If a robot's control fails, its elbow must be caught at both ends of its travel by two rubber blocks. This part holds both blocks on the arm.

Coordinates are from the elbow axis, forward / up, in mm.

- Mounting: a flat face with M8 threads, 17 deep, at 96 / 26, 84 / 47 and 110 / 52.
- Blocks: 24 wide, 20 long, 25.4 thick, each with a dovetail 7 deep, 10.4 at the neck and 14.4 at the foot.
- Block 1 is struck at 95.2 / −22.9 and pushed in the direction 79° above forward. Block 2 is struck at 39.0 / 72.7 and pushed 29° below forward.
- Blow: about 15 kN on one block, estimated.
- Over the blocks, the link arm passes 28 mm from the mounting face. Its hub, 140 in diameter, turns about the axis.
- Blocks must be replaceable.
- 800 a year.

One plate joins both blocks to the three screws, so a blow on either is shared by all of them. I cut it from 25.4 mm S355, as thick as the blocks, so that they are backed over their full depth. It leaves 2.6 mm to the passing link arm.

The outline is laser-cut, dovetails included. The slots are 10 mm at the neck and 14 mm at the foot, 0.4 mm under the rubber, so the blocks are pressed in sideways and stay without glue. Behind each slot there is at least another 7 mm of steel. The inner edge keeps outside the 70 mm radius of the hub.

The screw heads are sunk 8.5 mm, because the link arm would leave them too little room on top. That leaves 16.9 mm of steel under them. A blow on block 2 passes within 1 mm of the screws' middle, and friction holds about 3 × 30 kN × 0.15 = 13.5 kN of it. A blow on block 1 passes 11 mm beside that middle and turns the plate about the screw at 84 / 47. The other two screws, 24.2 and 26.5 mm away, then hold only 30 kN × 0.15 × (24.2 + 26.5) / 24.4 = 9.4 kN, as the blow has a lever of 24.4 mm. Both are less than the full blow. The plate can then slip by up to 1 mm, the play of the screws in their 9 mm holes, before they bear, so they must be checked after a hard stop.

CAD program (build123d, mm):

```python
"""Elbow stop."""

import math
from collections import namedtuple
from build123d import *

SHOULDER_X, SHOULDER_Z = 140, 400
ELBOW_OFFSET = 120
LIMITS = {"A1": (-155, 155), "A2": (-180, 65), "A3": (-15, 158), "A4": (-350, 350), "A5": (-130, 130), "A6": (-350, 350)}
X, Y, Z = Vector(1, 0, 0), Vector(0, 1, 0), Vector(0, 0, 1)
CUT = Mode.SUBTRACT
STOCK = 3
LEAD_IN = 0.5
PITCH = {3: 0.5, 4: 0.7, 5: 0.8, 6: 1, 8: 1.25, 10: 1.5, 16: 2}
CLEAR = {3: 3.4, 4: 4.5, 5: 5.5, 6: 6.6, 8: 9, 10: 11, 16: 17.5}
CAP_HEAD = {3: (5.5, 2.5), 4: (7, 3), 5: (8.5, 4), 6: (10, 5), 8: (13, 6), 10: (16, 8)}
Holes = namedtuple("Holes", "on points d depth kind through sink point", defaults=("drill", False, None, 0.18))  # point: the drill's cone, in diameters
Seat = namedtuple("Seat", "on steps cored", defaults=(0,))  # steps: (diameter, depth, is a fit)
Facing = namedtuple("Facing", "on d inner boss high", defaults=(0, False, 2 * STOCK + 0.5))  # boss: the inner circle stays as a spigot
Pocket = namedtuple("Pocket", "on length width r depth")
Slots = namedtuple("Slots", "on points d travel depth")  # the cutter travels along x
BackFaces = namedtuple("BackFaces", "on r sweep")  # a disc cutter comes in to r behind a flange, and swings so far each way between its four ribs
DISC_D = 32
DISC_W = 6


def plane(origin, z, x=None):
    return Plane(origin, x_dir=x or (Y if abs(Vector(z).X) > 0.9 else X), z_dir=z)


def polar(r, angle):
    return r * math.cos(math.radians(angle)), r * math.sin(math.radians(angle))


def oblong(x0, x1, y0, y1, r):
    return [(x0, y0, r), (x1, y0, r), (x1, y1, r), (x0, y1, r)]


def rounded(points):
    """A face through (x, y, corner radius) points."""
    with BuildSketch(mode=Mode.PRIVATE) as sketch:
        area = sum(a[0] * b[1] - b[0] * a[1] for a, b in zip(points, [*points[1:], points[0]]))
        Polygon(*[p[:2] for p in points][::1 if area > 0 else -1], align=None)
        for x, y, r in (p for p in points if len(p) > 2 and p[2]):
            fillet(sketch.vertices().sort_by_distance((x, y, 0))[0], r)
    return sketch.face()


def hull(*circles):
    """The face that a band encloses round (x, y, radius) circles, listed anticlockwise; one of negative radius presses on its back."""
    pairs = list(zip(circles, [*circles[1:], circles[0]]))
    ways = [math.degrees(math.atan2(b[1] - a[1], b[0] - a[0]) - math.acos((a[2] - b[2]) / math.dist(a[:2], b[:2]))) for a, b in pairs]
    rim = lambda c, angle: Vector(c[:2]) + Vector(polar(c[2], angle))
    edges = []
    for k, (a, b) in enumerate(pairs):
        middle = ways[k - 1] + (ways[k] - ways[k - 1]) % math.copysign(360, a[2]) / 2
        edges += [Edge.make_three_point_arc(rim(a, ways[k - 1]), rim(a, middle), rim(a, ways[k])), Edge.make_line(rim(a, ways[k]), rim(b, ways[k]))]
    return Face(Wire(edges))


def spin(outline, on=Plane.XY, mode=Mode.ADD):
    """Revolves a closed (diameter, z[, corner radius]) outline about the plane's z."""
    section = on.location * Plane.XZ.location * rounded([(p[0] / 2, *p[1:]) for p in outline])
    return revolve(section, Axis(on.origin, on.z_dir), mode=mode)


def slab(face, z0, z1, on=Plane.XY, mode=Mode.ADD):
    return extrude(on.offset(z0).location * face, z1 - z0, dir=on.z_dir, mode=mode)


def lead_ins(seat):
    """The steps of a seat as (diameter, top, depth, is a fit, chamfer)."""
    tops, above = [0, *(s[1] for s in seat.steps)], [math.inf, *(s[0] for s in seat.steps)]
    return [(d, top, depth, fit, LEAD_IN if fit and top <= 45 and wider - d >= 5 else 0) for (d, depth, fit), top, wider in zip(seat.steps, tops, above)]


def drilled_depth(holes):
    return holes.depth + (0 if holes.through or holes.kind == "drill" else 3 * PITCH[holes.d] if holes.kind == "tap" else 1)


def drilled_d(holes):
    return round(holes.d - (PITCH[holes.d] if holes.kind == "tap" else 0.2 * (holes.kind == "ream")), 2)


def disc_paths(faces):
    return [Edge.make_three_point_arc(*(polar(faces.r + DISC_D / 2, middle + way * faces.sweep) for way in (-1, 0, 1))) for middle in range(45, 360, 90)]


def machine(*features):
    """Cuts faces, seats, pockets, slots and holes from the part that is being built."""
    for f in features:
        if isinstance(f, Facing):
            inner = f.inner if f.boss else 0
            spin([(inner, 0), (f.d, 0), (f.d, f.high), (inner, f.high)], f.on, CUT)
        elif isinstance(f, Pocket):
            slab(rounded(oblong(-f.length / 2, f.length / 2, -f.width / 2, f.width / 2, f.r)), -f.depth, 0, f.on, CUT)
        elif isinstance(f, Slots):
            for x, y in f.points:
                slab(hull((x - f.travel / 2, y, f.d / 2), (x + f.travel / 2, y, f.d / 2)), -f.depth, 2, f.on, CUT)
        elif isinstance(f, BackFaces):
            for arc in disc_paths(f):
                slab(Face(arc.offset_2d(DISC_D / 2)), 0, DISC_W, f.on, CUT)
        elif isinstance(f, Seat):
            wall = [p for d, top, depth, _, c in lead_ins(f) for p in ([(d + 2 * c, -top), (d, -top - c)] if c else [(d, -top)]) + [(d, -depth)]]
            spin([(0, 0), *wall, (0, wall[-1][1])], f.on, CUT)
        else:
            core, deep = drilled_d(f), drilled_depth(f)
            wall = [(f.sink[0], 1), (f.sink[0], -f.sink[1]), (f.d, -f.sink[1])] if f.sink else [(f.d, 1)]
            wall += [(f.d, -f.depth)] + [(core, -f.depth), (core, -deep)] * (deep > f.depth)
            drill = spin([(0, 1), *wall, (0, -deep - (0 if f.through else f.point * core))], mode=Mode.PRIVATE)
            add([f.on.location * Pos(*p) * drill for p in f.points], mode=CUT)


def zero_notch(on, r, angle, length=6):
    return Slots(plane(on.origin, on.z_dir, on.x_dir.rotate(Axis((0, 0, 0), on.z_dir), angle)), [(r + length / 2, 0)], 3.175, length, 3)


Buffer = namedtuple("Buffer", "width length neck foot t")  # it is as thick as its plate
OVERRUN, LUG_OVERRUN, STOP_T, ELBOW_STOP_T, DOVETAIL_DEPTH = 2, 1, 19.05, 25.4, 7
LONG_BUFFER, SHORT_BUFFER = Buffer(28, 42, 14, 18, STOP_T), Buffer(24, 20, 10, 14, ELBOW_STOP_T)
BUFFER = {1: LONG_BUFFER, 2: LONG_BUFFER, 3: SHORT_BUFFER}


def dovetail(buffer, half, more=0):
    side = [(buffer.length, half, 1), (buffer.length, buffer.neck / 2 + more, 1), (buffer.length + DOVETAIL_DEPTH, buffer.foot / 2 + more, 1)]
    return side + [(x, -y, r) for x, y, r in side[::-1]]


def stop_head(buffer, seat):
    """The end of a stop plate behind a buffer, anticlockwise; the seat lies on the buffer's face, and its x points into it."""
    back, half = buffer.length + 2 * DOVETAIL_DEPTH, buffer.width / 2 + 1
    return [(*tuple((seat * Pos(x, y)).position)[:2], r) for x, y, r in [(back, half, 3), *dovetail(buffer, half), (back, -half, 3)]]


def flank_seat(a, b, turned, inset, shift=0):
    """Where the side from a to b of an anticlockwise outline meets its buffer; the shift counts from its middle toward b."""
    side = Vector(b[:2]) - Vector(a[:2])
    return Rot(0, 0, turned) * Pos(Vector(a[:2]) + side / 2) * Rot(0, 0, math.degrees(math.atan2(side.Y, side.X)) - 90) * Pos(-inset, shift)


COVER_R = 147
COVER_T = 1.52
POST_R = COVER_R - COVER_T
STOP_POST_ANGLE, STOP_Z = 134, 201  # the rear posts carry the stop of axis 1
STOP_SEATS = [Facing(plane((*polar(134, way * STOP_POST_ANGLE), STOP_Z), Z, (*polar(1, way * STOP_POST_ANGLE), 0)), 50) for way in (1, -1)]
STOP_HOLES = Holes(Plane.XY.offset(STOP_Z), [tuple(seat.on.from_local_coords((0, y)))[:2] for seat in STOP_SEATS for y in (9, -9)], 8, 17, "tap")
RIM_R = 150
SHOULDER_FAR = -50
FINGER_T = 18.2
shoulder_far = plane((SHOULDER_X, SHOULDER_FAR, SHOULDER_Z), -Y)
STOP_2_HOLES = Holes(shoulder_far, [(-101, -55), (-82, -71), (-58, -82)], 10, 19, "tap")
HUB_D = 140
PAD_2, PAD_3 = [(52, -24, 6), (122, -48, 6), (123, -12, 6), (56, -7, 6)], [(-116, -16, 9), (-78, -10, 9), (-78, 19, 9), (-108, 19, 9)]
LUG_3_ANGLE = 77
DRUM_FAR = -46
drum_far = plane((0, DRUM_FAR, -ELBOW_OFFSET), -Y)
STOP_3_HOLES = Holes(drum_far, [(96, 26), (84, 47), (110, 52)], 8, 17, "tap")
finger_side = [(x, way * FINGER_T / 2) for way in (1, -1) for x in (RIM_R + LONG_BUFFER.width, RIM_R)[::way]]
beyond = {name: (low - OVERRUN, high + OVERRUN) for name, (low, high) in LIMITS.items()}
BUFFER_SEATS = {
    1: [flank_seat(*finger_side[:2], beyond["A1"][1], 0), flank_seat(*finger_side[2:], beyond["A1"][0], 0)],
    2: [flank_seat(*PAD_2[2:], -beyond["A2"][0], 0.5, -15), flank_seat(*PAD_2[:2], -beyond["A2"][1], 0.5, 11)],
    3: [flank_seat(*PAD_3[:2], beyond["A3"][1], 2), flank_seat((HUB_D / 2 + 0.5, 0), (HUB_D / 2 + 0.5 + SHORT_BUFFER.width, 0), LUG_3_ANGLE + LIMITS["A3"][0] - LUG_OVERRUN, 1.1)],
}
STOP_RADII, STOP_PLATE_NOTCH = (118, POST_R - 1), zero_notch(Plane.XY.offset(STOP_T), RIM_R - 5, 180, 34)
STOP_SCREW_HOLES = {n: Holes(Plane.XY.offset(BUFFER[n].t), holes.points, CLEAR[holes.d], BUFFER[n].t, through=True, sink=(CAP_HEAD[holes.d][0] + 1, holes.d + 0.5))
    for n, holes in ((1, STOP_HOLES), (2, STOP_2_HOLES), (3, STOP_3_HOLES))}


def stop_plate_outline(n):
    first, second = (stop_head(BUFFER[n], seat) for seat in BUFFER_SEATS[n])
    if n == 2:
        return rounded([*first[1:-1], (-120, -49, 20), (-100, -81, 60), *second[:-1], (-44, -72, 10)])
    if n == 3:
        return rounded([*first[1:], (123, 45, 10), (118, 66, 8), *second[1:]])
    with BuildSketch(mode=Mode.PRIVATE) as sketch:
        Circle(STOP_RADII[1])
        Polygon((0, 0), polar(400, STOP_POST_ANGLE - 10), polar(400, 10 - STOP_POST_ANGLE), align=None, mode=Mode.INTERSECT)
        Circle(STOP_RADII[0], mode=CUT)
        fillet(sketch.vertices(), 3)
        add(rounded([(-130, 26), *first[1:], *second[:-1], (-130, -26)]))
    return sketch.face()


n = 3

with BuildPart() as part:
    slab(stop_plate_outline(n), 0, BUFFER[n].t)
    machine(STOP_SCREW_HOLES[n], *[STOP_PLATE_NOTCH] * (n == 1))

result = part.part
```
